- The short lever through which a push-pull rod moves a prosthetic index finger by 86°.
- The rod's pin is 8.5 mm from the knuckle axis. It is 3.02 mm across and must be held fast here, while the rod turns on its other end.
- The finger's hub is a 5 mm bronze hexagon. Lever and finger must turn as one, with no play.
- Along the knuckle there are 8.4 mm between two posts, shared with the finger's blade of 4.76 mm.
- A fixed 3 mm stop pin stands 7.2 mm from the knuckle. It must catch the lever's flank when the line to the rod's pin is 43° short of it.
- Rod force up to 430 N at full motor torque. The rod pulls to close the finger and pushes to open it.
- 200 a year.

The lever has little room and a rod force of 430 N, so it is steel: 42CrMo4 as sold, tempered, milled from flat bar.

Of the 8.4 mm between the posts the blade leaves 3.64 mm; the arm takes 3 mm. The outline is two circles and their tangents, 4.3 mm in radius round the hub and 2.7 mm round the eye. That leaves 1.2 mm of wall beside the pin: 430 N over 2 × 1.2 × 3 mm² is 60 MPa. The same straight flank meets the stop pin at the asked angle, so no separate stop is needed.

The eye is reamed to 3.0 mm for a press on the 3.02 mm pin. The hexagon is broached to 4.96 mm and pressed on the hub, since any play there would show many times over at the fingertip. About 1.4 mm of steel remains outside its corners.

The model, in build123d:

```python
"""Rocker."""

from collections import namedtuple
from math import acos, atan2, cos, degrees, dist, radians, sin, sqrt, tan
from build123d import *

HEX, HEX_PLAY, HUB_GRIP = 5, 0.03, 0.04  # drawn h9 bar; what slides onto a shaft is broached so much over it, what is pressed on a finger's hub so much under
LEAD_IN, RUN_ON, DRILL_POINT = 0.3, 0.9, 140
HUB_R = 4.3  # of sectors and levers
FACE = 4
SPUR_MODULE, MIDDLE_TEETH, RING_TEETH = 0.8, 28, 24  # each pair runs one to one
SHAFT_Y = -8
KNUCKLE_Z, INDEX_Y, MIDDLE_Y, RING_Y = 107, -8, -12, -9
COUNTER_Z = KNUCKLE_Z - sqrt((SPUR_MODULE * RING_TEETH) ** 2 - (RING_Y - SHAFT_Y) ** 2)
MIDDLE_Z = COUNTER_Z + sqrt((SPUR_MODULE * MIDDLE_TEETH) ** 2 - (MIDDLE_Y - SHAFT_Y) ** 2)
Finger = namedtuple("Finger", "x y z gap side gear core eye length root square nail edges")
FINGERS = {  # knuckle; room between its posts; side and width of its gear; its core's thickness and eye; length; root's radius and squareness; nail; edges at each tenth
    "index": Finger(-33, INDEX_Y, KNUCKLE_Z, 8.4, 1, 3, 4.76, HUB_R, 88, 11, 3.2, (9.6, 11),
                    ((-8.2, 9.6), (-8.7, 10.8), (-9.3, 10.9), (-9.6, 9.9), (-9.5, 8.6), (-10, 7.7), (-9.9, 6.8), (-10, 5.7), (-10.1, 5), (-10.3, 4.1))),
    "middle": Finger(-10, MIDDLE_Y, MIDDLE_Z, 10.5, 1, FACE, 4.76, 5.1, 89.5, 11.5, 4.5, (9.6, 11),
                     ((-9.6, 9.3), (-9.8, 9.8), (-9.8, 10), (-9.2, 9.6), (-8.8, 9.1), (-8.6, 9), (-7.9, 8.4), (-7.5, 8.1), (-7.2, 7.8), (-7, 7.4))),
    "ring": Finger(12, RING_Y, KNUCKLE_Z, 10.5, -1, FACE, 4.76, 5.1, 85, 11, 3.2, (9.2, 10.5),
                   ((-9.3, 8.8), (-10.1, 9.3), (-9.6, 9.6), (-7.8, 9.3), (-6.7, 9.3), (-6, 9.5), (-4.8, 9.6), (-3.9, 10), (-3.5, 10.4), (-2.7, 10.3))),
    "little": Finger(31, RING_Y, KNUCKLE_Z, 8, -1, FACE, 3.42, 4.8, 64.5, 10.4, 3.1, (7.4, 9.5),
                     ((-7.5, 7.7), (-7.6, 8.1), (-7.4, 8), (-6.4, 7.9), (-5.7, 8.1), (-5.1, 8.4), (-4.8, 8.7), (-4.3, 8.8), (-4.1, 8.4), (-3.3, 8.2))),
}
ROCKER_R = 8.5
LINK_PIN = 3
EYE_R = 2.7
ARM_T = FINGERS["index"].gear


def polar(radius, angle, about=(0, 0)):
    return about[0] + radius * cos(radians(angle)), about[1] + radius * sin(radians(angle))


def heading(a, b):
    return degrees(atan2(b[1] - a[1], b[0] - a[0]))


Z = Vector(0, 0, 1)
PITCH = {2: 0.4, 2.5: 0.45, 3: 0.5, 5: 0.8}
Drilling = namedtuple("Drilling", "kind d at way depth blind", defaults=[False])  # kind: drill, ream, tap; with a flat floor: flat (drilled), seat (reamed)


def pilot_d(hole):
    return round(hole.d - {"ream": 0.2, "seat": 0.2, "tap": PITCH.get(hole.d)}.get(hole.kind, 0), 1 if hole.kind == "ream" else 2)


def drill(holes):
    """Cuts holes in the piece being built. Reamed mouths have a lead-in; under a blind thread or seat the drill runs on."""
    for h in holes:
        r, pilot, deep = h.d / 2, pilot_d(h) / 2, h.depth + RUN_ON
        mouth = [(r + LEAD_IN, 0), (r, LEAD_IN)] if h.kind in ("ream", "seat") else [(r, 0)]
        end = [(pilot, h.depth), (pilot, deep), (0, deep + pilot / tan(radians(DRILL_POINT / 2)))] if h.blind else [(0, h.depth)]
        add(turned([(0, 0), *mouth, (r, h.depth), *end]).moved(Plane(h.at, z_dir=h.way).location), mode=Mode.SUBTRACT)


def turned(profile):
    """A body of revolution about z from (radius, z) corners."""
    with BuildPart() as body:
        with BuildSketch(Plane.XZ):
            Polygon(*profile, align=None)
        revolve(axis=Axis.Z)
    return body.part


def outline(corners, plane=Plane.XY):
    """A polygon whose corners (u, v, radius) may be rounded."""
    with BuildSketch() as sketch:
        with BuildLine():
            Polyline(*[c[:2] for c in corners], close=True)
        make_face()
        for c in corners:
            if len(c) > 2 and c[2]:
                fillet(sketch.vertices().sort_by_distance((*c[:2], 0))[0], c[2])
    return plane * sketch.sketch


def link(a, ra, b, rb):
    """Two circles and the tangents between them."""
    way, spread = heading(a, b), degrees(acos((ra - rb) / dist(a, b)))
    with BuildSketch() as sketch:
        with BuildLine():
            ThreePointArc(*[polar(ra, way + t, a) for t in (spread, 180, -spread)])
            ThreePointArc(*[polar(rb, way + t, b) for t in (-spread, 0, spread)])
            for t in (spread, -spread):
                Line(polar(ra, way + t, a), polar(rb, way + t, b))
        make_face()
    return sketch.sketch


def hexagon(flats=HEX, angle=0):
    return [polar(flats / sqrt(3), angle + 60 * k) for k in range(6)]


def broach(angle=0, flats=HEX + HEX_PLAY):
    extrude(outline(hexagon(flats, angle)), amount=100, both=True, mode=Mode.SUBTRACT)


def eye_hole(radius):
    return Drilling("ream", LINK_PIN, (radius, 0, ARM_T), -Z, ARM_T)


def lever(radius):
    """An arm along +x"""
    with BuildPart() as arm:
        extrude(link((0, 0), HUB_R, (radius, 0), EYE_R), amount=ARM_T)
        drill([eye_hole(radius)])
    return arm.part


with BuildPart() as rocker:
    add(lever(ROCKER_R))
    broach(flats=HEX - HUB_GRIP)

result = rocker.part
```
